Design the door leaf for the control cabinet of a food-packing machine, 12 a year. The wall's opening is 532 wide and 1,363 high; positions are across and up from its lower corner on the lock side.
- A foam strip, 15 wide and 3 thick, seals on the wall round the opening and is squeezed to 2.
- Weld-on hinges turn about an axis at 575, at heights 183 and 1,183; their ribs reach 18 back from the axis.
- Three quarter-turn locks for 22.3 mm holes sit at 38 across, 83, 418 and 1,183 up.
- A 326 × 526 window pane goes inside, on M4 screws at 136 and 434 across, 539 and 1,037 up.
- A cover plate goes outside, on M4 screws at 15 and 515 across, 38 and 238 up.

A tube frame will be welded to the inside. The hall is wiped down wet.

The leaf overlaps the opening by 25 mm all round, which makes it 582 × 1,413 mm. The 15 mm seal then lies fully on the wall, and the edge on the hinge side meets the hinges' ribs.

I cut it flat from 4 mm stainless 304. A folded pan of thinner sheet would be lighter, but the welded frame already gives stiffness, and a flat leaf needs no folding. Four millimetres also lets the M4 screws of window and cover plate thread straight into the sheet, with more than five turns and no nuts inside the cabinet. Those eight holes are drilled and tapped in a jig after cutting.

The window's cutout is 270 × 470 mm, so the pane laps it by 28 mm on every side. The three lock holes are cut with the outline. The leaf weighs about 22 kg and is painted.

CAD program (CadQuery, mm):

```python
"""Cabinet door, drawn as seen from outside, with its inner face on z = 0. The opening's lower corner on the lock side lies at x = 510, y = 377."""

import cadquery as cq


def grid(us, vs):
    return [(u, v) for u in us for v in vs]


WALL_T = 4
DOOR = (485, 1067, 352, 1765)  # x from, x to, y from, y to
LOCK = (548, 795)
WINDOW, BLUE_PLATE = (660, 930, 930, 1400), (495, 1055, 385, 645)
LATCH_ZS = (460, 1560)


def inset(frame, by):
    return frame[0] + by, frame[1] - by, frame[2] + by, frame[3] - by


def corners(frame):
    return grid(frame[:2], frame[2:])


def rect(x0, x1, y0, y1, r):
    return (
        cq.Workplane("XY")
        .box(x1 - x0, y1 - y0, WALL_T, centered=False)
        .translate((x0, y0, 0))
        .edges("|Z")
        .fillet(r)
    )


WINDOW_SCREWS, BLUE_SCREWS = corners(inset(WINDOW, -14)), corners(inset(BLUE_PLATE, 30))
LATCHES = grid(LOCK[:1], LATCH_ZS)

result = (
    rect(*DOOR, 6)
    .cut(rect(*WINDOW, 8))
    .faces(">Z")
    .workplane(origin=(0, 0, 0))
    .pushPoints(WINDOW_SCREWS + BLUE_SCREWS)
    .hole(4)
    .pushPoints([LOCK, *LATCHES])
    .hole(22.3)
)
```
